- Spring contact of an RJ45 socket: joins one plug blade to the circuit board.
- Datum: contact's centre line, board top, socket face; y back, z up, mm.
- The plug's blade bears at about y = 7.6 and presses the contact down by 0.4 to 0.8 from a top height of z = 4.2. Force wanted: 1 to 2 N.
- The tip rests under a plastic lip at z = 2.2, between y = 2.8 and 4, in a slit 0.55 wide.
- The tail stands at y = 17.5 in a plastic seat 1.35 x 0.4, from z = 0 to 2, and is soldered in a 0.85 hole through a 1.6 board.
- Neighbours at 1.02 follow the same line to y = 9.8, then climb; behind y = 11.6 their undersides are at z = 5.
- 4.8 million a year.

A cantilever about 10 mm long has to give 1 to 2 N without taking a set. I use phosphor bronze strip, 0.4 mm thick and of spring temper, from a progressive die, with gold where the plug wipes and tin on the tail.

Up to y = 11 the arm is 0.45 mm wide, which leaves 0.57 mm to its neighbours. Behind that they run above it, so it can widen to 1.3 mm at the heel, where it is bent most. At 2 N the stress where the widening starts is 2 x 3.4 / (0.45 x 0.4² / 6) = 570 MPa, and about the same at the top of the tail. At 0.45 mm throughout, the same force would give over 1,400 MPa at the heel.

Made to the shape in which it sits under the lip, the contact is too weak: at E = 110 GPa the arm gives about 1.5 N/mm at the plug's blade, so 0.6 N at 0.4 mm and 1.2 N at 0.8 mm. So the die bends the heel by 87.5° instead of 90°: the free arm, which the program draws, stands 2.5° higher than it sits, and its tip presses up under the lip. That adds 9.9 x tan 2.5° = 0.43 mm of travel at the blade and brings the force to 1.3 to 1.9 N. The free tip stands 14.4 x tan 2.5° = 0.63 mm higher than it sits, so it has to be held down while it slides under the lip.

A 35° ramp leads from the tip to the knee, so the plug rides up on it.

The tail narrows to 0.45 mm below the seat, with a point to find its hole. Barbs of 0.13 mm on each side hold it in the plastic until it is soldered.

CAD program (CadQuery, mm):

```python
"""Short contact."""

from math import copysign, radians, tan
import cadquery as cq

TAIL_Z = -2.6
JACK_H = 14.2
JACK_REAR = 22.4
LIP_Z = 2.2
CONTACT_T = 0.4
CONTACT_W = 0.45
CONTACT_R = 1.2
ROOT_W = 1.3
TIP_Y, RAMP, KNEE_Y, KNEE_Z, VALLEY_Y, VALLEY_Z = 3.1, 35.0, 7.3, 4.1, 9.8, 3.4
SHORT_Y = 17.5
SHORT_TAPER_Y = 11.0
SHORT_FREE = 2.5  # preload: degrees by which the free arm stands higher than it sits
TOOTH = 0.13
TOOTH_Z = 0.7
POINT_L = 0.5


def tail(width, root_w, seat_z):
    """One edge of a solder tail, from its point up to the barb that holds it in its seat."""
    shoulder = [(width / 2, seat_z)] * (root_w > width)
    return [(width / 4, TAIL_Z), (width / 2, TAIL_Z + POINT_L), *shoulder,
            (root_w / 2, seat_z), (root_w / 2 + TOOTH, seat_z + TOOTH_Z), (root_w / 2, seat_z + TOOTH_Z)]


def contact_line(tail_y, rise):
    """Middle line (y, z) of a contact as it sits: tail, heel, arm, valley, knee, ramp and tip."""
    arm_z, tip_z = VALLEY_Z + rise, LIP_Z - CONTACT_T / 2
    step = [(VALLEY_Y + rise, arm_z)] if rise else []
    return [(tail_y, TAIL_Z), (tail_y, arm_z), *step, (VALLEY_Y, VALLEY_Z), (KNEE_Y, KNEE_Z),
            (KNEE_Y - (KNEE_Z - tip_z) / tan(radians(RAMP)), tip_z), (TIP_Y, tip_z)]


def raised(line, angle):
    """The same line as the contact is made: its arm is turned up about the heel, the second corner."""
    heel = cq.Vector(*line[1])
    back = cq.Vector(1, -tan(radians(angle))).normalized()
    up = cq.Vector(-back.y, back.x)
    arm = [heel + back * (y - heel.x) + up * (z - heel.y) for y, z in line[2:]]
    return line[:2] + [(p.x, p.y) for p in arm]


def mirrored(half):
    """The same corners on the other side of u = 0, in the opposite order."""
    return [(-u, *rest) for u, *rest in reversed(half)]


def folded(middle, thickness, radius):
    """Section of folded sheet, from its middle line and inside radius."""
    points = [cq.Vector(*p) for p in middle]
    runs = [(b - a).normalized() for a, b in zip(points, points[1:])]
    normals = [cq.Vector(-d.y, d.x) for d in runs]
    half, bend_r = thickness / 2, radius + thickness / 2

    def beside(point, normal, distance):
        p = point + normal * distance
        return (p.x, p.y)

    # start, middle and end of each bend's arc, on both faces of the sheet
    left, right = [], []
    for i, corner in enumerate(points[1:-1]):
        n0, n1 = normals[i], normals[i + 1]
        bisector = (n0 + n1).normalized()
        r = copysign(bend_r, runs[i].cross(runs[i + 1]).z)
        centre = corner + bisector * (r / bisector.dot(n0))
        left.append([beside(centre, n, half - r) for n in (n0, bisector, n1)])
        right.append([beside(centre, n, -half - r) for n in (n0, bisector, n1)])

    section = cq.Workplane("YZ").moveTo(*beside(points[0], normals[0], half))
    for start, mid, end in left:
        section = section.lineTo(*start).threePointArc(mid, end)
    section = (
        section.lineTo(*beside(points[-1], normals[-1], half))
        .lineTo(*beside(points[-1], normals[-1], -half))
    )
    for start, mid, end in reversed(right):
        section = section.lineTo(*end).threePointArc(mid, start)
    return section.lineTo(*beside(points[0], normals[0], -half)).close()


tail_y = SHORT_Y
taper_y = SHORT_TAPER_Y
rise = 0

plan = [(CONTACT_W / 2, 0), (CONTACT_W / 2, taper_y), (ROOT_W / 2, tail_y - CONTACT_R - CONTACT_T / 2), (ROOT_W / 2, JACK_REAR)]
edge = tail(CONTACT_W, ROOT_W, 0)

sheet = folded(raised(contact_line(tail_y, rise), SHORT_FREE), CONTACT_T, CONTACT_R).extrude(ROOT_W, both=True)
outline = cq.Workplane("XY").polyline(plan + mirrored(plan)).close().extrude(JACK_H)
solder_tail = (
    cq.Workplane("XZ", origin=(0, tail_y, 0))
    .polyline(edge + mirrored(edge)).close()
    .extrude(CONTACT_T / 2, both=True)
)

result = sheet.intersect(outline).union(solder_tail)
```
